Closes the gearbox of a floor toy and carries half of its axle. 100,000 a year. In mm: x rearward, y above the floor, z outward from the middle.

- Seats at z = 9 on a box with 1.3 walls. Its outline is the hull of circles at (84, 14) r 10.1, (99, 22) r 3.8, (92, 40.1) r 12, (78, 44.5) r 3.8, (66.7, 28.8) r 14.6 and (57, 15) r 3.8. The 2.3 screws are at the three r 3.8 centres.
- Bearings for 2.5 steel journals: axle at (84, 14), crank at (66.7, 28.8), with an eccentric that turns with it from z = 11 outward. The wheel's hub starts at z = 16; a hand on the toy lifts the axle with 143 N there.
- Holds fixed 2 pins that end at z = 9, at (87.5, 30.6) and (80.1, 23.2). Gears on them end at z = 1 and 4.5.
- Stands on posts 16 high, at x = 76 and 99, z = 15.4, with 2.3 screws.
- Keeps two leads of 1.1 and two of 0.7 off a tyre at z = 22, near (88, 48).

Acetal lets the lid be its own bearing: greased steel journals run straight in its bores, 0.1 mm over size, and no bushes are needed. Everything is moulded in one piece.

The plate is 1.6 mm thick. The axle's load comes from outside, so its boss reaches out to z = 15.6, just short of the wheel's hub. That makes the bore 6.6 mm long, of which the 6.0 mm between the lead-ins carries, and 143 / (2.5 × 6.0) = 9.5 MPa on average, with more at the outer end. A gusset, taller above the axle, ties the boss to the plate. The crank's bore is as long as the plate is thick.

A lip inside the box's wall centres the lid, so that the bores line up with those opposite. Two slim bosses reach in to 0.25 mm from the gears. They hold the pins and limit the gears' float.

Two ears with open slots take the screws on the posts. A clip takes the leads in a row beside the lid, and ends 5.4 mm inside the tyre. Its gap is 0.9 mm at the plate and, with the draft, 1.0 mm at the open end, so it grips the 1.1 mm leads. A gap of 1.2 mm would open to 1.3 mm, and even these leads, 0.2 mm thinner, could slip out toward the tyre. The thin leads go in first, and the thick ones, pressed in after them, shut them in.

CAD program (build123d, mm):

```python
"""Gearbox lid."""

import math
from build123d import *

DRAFT = 1
CLEAR = 2.7
BOSS = 4.6
MODULE, PINION_Z, WHEEL_Z, AXLE_Z, CRANK_Z = 0.5, 10, 32, 30, 48
GEAR_W, PINION_W = 2.5, 4.5
SHAFT_D = 2
RUN_PLAY = 0.1
JOURNAL_D = 2.5
TYRE_D = 28
AXLE_AT = (84, TYRE_D / 2)
BAR_Z = 28.75
BOX_IN = 9
BOX_OUT = 10.6
BEARING_END = 15.6
BOX_SCREWS = [(57, 15), (99, 22), (78, 44.5)]
BOX_EARS, EAR_Z, EAR_T = [(-15.4, 57), (-15.4, 76), (15.4, 76), (15.4, 99)], 16, 3
BOX_CROWN, CLIP_AT, CLIP_GAP = 12, (88, 48), 0.9  # the box's radius over the motor; the lid's clip for leads
FIRST_X = -6
SECOND_X = -2.5
PIN_L = 18


def slope(degrees):
    return math.tan(math.radians(degrees))


def polar(radius, degrees, centre=(0, 0)):
    return (centre[0] + radius * math.cos(math.radians(degrees)), centre[1] + radius * math.sin(math.radians(degrees)))


def polygon(points):
    return [[a, b] for a, b in zip(points, [*points[1:], points[0]])]


def outline(runs, grow=0, z=0):
    """A closed wire through runs of points (two make a line, more a curve), grown outward."""
    loop = [Vector(*p) for run in runs for p in run[:-1]]
    way = math.copysign(1, sum(a.cross(b).Z for a, b in zip(loop, loop[1:] + loop[:1])))
    moved = []
    for before, here, after in zip(loop[-1:] + loop, loop, loop[1:] + loop[:1]):
        a, b = (step.normalized().cross(Vector(0, 0, way)) for step in (here - before, after - here))
        moved.append(here + (a + b) * (grow / max(1 + a.dot(b), 0.4)) + Vector(0, 0, z))
    if len(runs) == 1:
        return Wire([Edge.make_spline(moved, periodic=True, parameters=spaced(runs[0]))])
    edges, moved = [], moved + moved[:1]
    for run in runs:
        points, moved = moved[:len(run)], moved[len(run) - 1:]
        edges.append(Edge.make_line(*points) if len(run) == 2 else Edge.make_spline(points, parameters=spaced(run)))
    return Wire(edges)


def spaced(run):
    steps = [math.dist(a, b) for a, b in zip(run, run[1:])]
    return [sum(steps[:k]) for k in range(len(run))]


def layers(runs, *levels):
    """A solid through the outline at levels (z, growth)."""
    return Solid.make_loft([outline(runs, grow, z) for z, grow in levels], ruled=True)


def prism(runs, z0, z1, grow=0, draft=DRAFT):
    """The outline drawn from z0 to z1, narrowing by the draft."""
    return layers(runs, (z0, grow), (z1, grow - abs(z1 - z0) * slope(draft)))


def rectangle(x0, x1, y0, y1):
    return polygon([(x0, y0), (x1, y0), (x1, y1), (x0, y1)])


def block(x0, x1, y0, y1, z0, z1, draft=0):
    return prism(rectangle(x0, x1, y0, y1), z0, z1, 0, draft) if draft else Solid.make_box(abs(x1 - x0), abs(y1 - y0), abs(z1 - z0), Plane((min(x0, x1), min(y0, y1), min(z0, z1))))


def post(at, d, z0, z1, draft=0.6, d1=None):
    """A round boss or core pin that stands on z0 and narrows toward z1."""
    d1 = d - 2 * abs(z1 - z0) * slope(draft) if d1 is None else d1
    plane = Plane((*at, z0), x_dir=(0.6, 0.8, 0), z_dir=(0, 0, z1 - z0))
    return Solid.make_cylinder(d / 2, abs(z1 - z0), plane) if d1 == d else Solid.make_cone(d / 2, d1 / 2, abs(z1 - z0), plane)


def turned(profile, at=(0, 0)):
    """A body of revolution about z from points (radius, z)."""
    return Solid.revolve(Face(Wire.make_polygon([(r, 0, z) for r, z in profile])), 360, Axis.Z).moved(Pos(*at) * Rot(0, 0, 53))


def centres(a, b):
    return MODULE * (a + b) / 2


SECOND_AT = polar(centres(PINION_Z, AXLE_Z), 113, AXLE_AT)
FIRST_AT = polar(centres(PINION_Z, WHEEL_Z), 45, SECOND_AT)
MOTOR_AT = polar(centres(PINION_Z, WHEEL_Z), 65, FIRST_AT)
CRANK_AT = (SECOND_AT[0] - math.sqrt(centres(PINION_Z, CRANK_Z) ** 2 - (BAR_Z - SECOND_AT[1]) ** 2), BAR_Z)


def bore(d, z0, z1, at=(0, 0), leads=(0.3, 0.3)):
    """A shaft's hole with a lead-in at both ends."""
    return turned([(0, z0), (d / 2 + leads[0], z0), (d / 2, z0 + leads[0]), (d / 2, z1 - leads[1]), (d / 2 + leads[1], z1), (0, z1)], at)


def box_outline(grow, z):
    """The gearbox's side: the hull round its gears and screws."""
    rings = [(AXLE_AT, 10.1), (BOX_SCREWS[1], 3.8), (MOTOR_AT, BOX_CROWN), (BOX_SCREWS[2], 3.8), (CRANK_AT, 14.6), (BOX_SCREWS[0], 3.8)]
    normals = [math.degrees(math.atan2(b[1] - a[1], b[0] - a[0]) - math.acos((ra - rb) / math.dist(a, b))) for (a, ra), (b, rb) in zip(rings, rings[1:] + rings[:1])]
    edges = []
    for k, (at, r) in enumerate(rings):
        start, (after, r_after) = normals[k - 1], rings[(k + 1) % len(rings)]
        sweep = (normals[k] - start) % 360
        arc = [Vector(*polar(r + grow, start + sweep * share, at), z) for share in (0, 0.5, 1)]
        edges += [Edge.make_three_point_arc(*arc), Edge.make_line(arc[-1], Vector(*polar(r_after + grow, normals[k], after), z))]
    return Wire(edges)


def box_layers(*levels):
    return Solid.make_loft([box_outline(grow, z) for z, grow in levels], ruled=True)


def box_ear(x, y, root):
    """A foot with an open slot, in the gearbox's own frame."""
    way = math.copysign(1, x)
    foot = block(y - 3.6, y + 3.6, EAR_Z, EAR_Z + EAR_T, way * root, x + way * 2.8, 0.7)
    return foot - block(y - CLEAR / 2 - 0.1, y + CLEAR / 2 + 0.1, EAR_Z - 1, EAR_Z + 3, x + way * 4, x - way * CLEAR / 2, 0.8)


def axle_bearing(way):
    """A gusseted boss, which carries the axle close to its wheel."""
    y, z = AXLE_AT
    root, end = way * (BOX_OUT - 0.1), way * BEARING_END
    gusset = Solid.make_loft([outline(rectangle(y - half, y + half, z - low, z + high), 0, x)
                              for x, half, low, high in ((root, 0.7, 4.4, 8), (end - way * 0.4, 0.6, 2.4, 2.4))], ruled=True)
    return [post(AXLE_AT, 6, root, end), gusset]


END_PLAY = 0.25
GEAR_SEATS = [(FIRST_AT, FIRST_X), (SECOND_AT, SECOND_X)]

with BuildPart() as lid:
    add(box_layers((BOX_IN, 0), (BOX_OUT, -0.03)))
    # a lip centres the lid in the box
    lip = box_layers((BOX_IN, -1.38), (BOX_IN - 1.2, -1.5)) - box_layers((BOX_IN, -2.5), (BOX_IN - 1.2, -2.4))
    add(lip - [post(at, BOSS + 1.4, 0, BOX_IN, 0) for at in BOX_SCREWS])
    add([post(at, 4.4, BOX_IN, x + GEAR_W + PINION_W + END_PLAY, 0.8) for at, x in GEAR_SEATS])
    add([box_ear(x, y, BOX_IN) for x, y in BOX_EARS if x > 0] + axle_bearing(1))
    # clip that keeps the leads of switch and speaker off the tyre; it grips the thick ones, which shut the thin ones in
    y, z = CLIP_AT
    add([block(y - 2, y + 2, z + way * CLIP_GAP / 2, z + way * (CLIP_GAP / 2 + 1.3), BOX_OUT - 0.1, BOX_OUT + 6, 0.55) for way in (1, -1)])
    add([bore(JOURNAL_D + RUN_PLAY, BOX_IN, end, at) for at, end in ((AXLE_AT, BEARING_END), (CRANK_AT, BOX_OUT))], mode=Mode.SUBTRACT)
    add([post(at, SHAFT_D + 0.04, PIN_L / 2 + 0.2, x + GEAR_W + PINION_W, -0.55) for at, x in GEAR_SEATS], mode=Mode.SUBTRACT)
    add([post(at, CLEAR, BOX_IN, BOX_OUT, 0) for at in BOX_SCREWS], mode=Mode.SUBTRACT)

result = lid.part
```
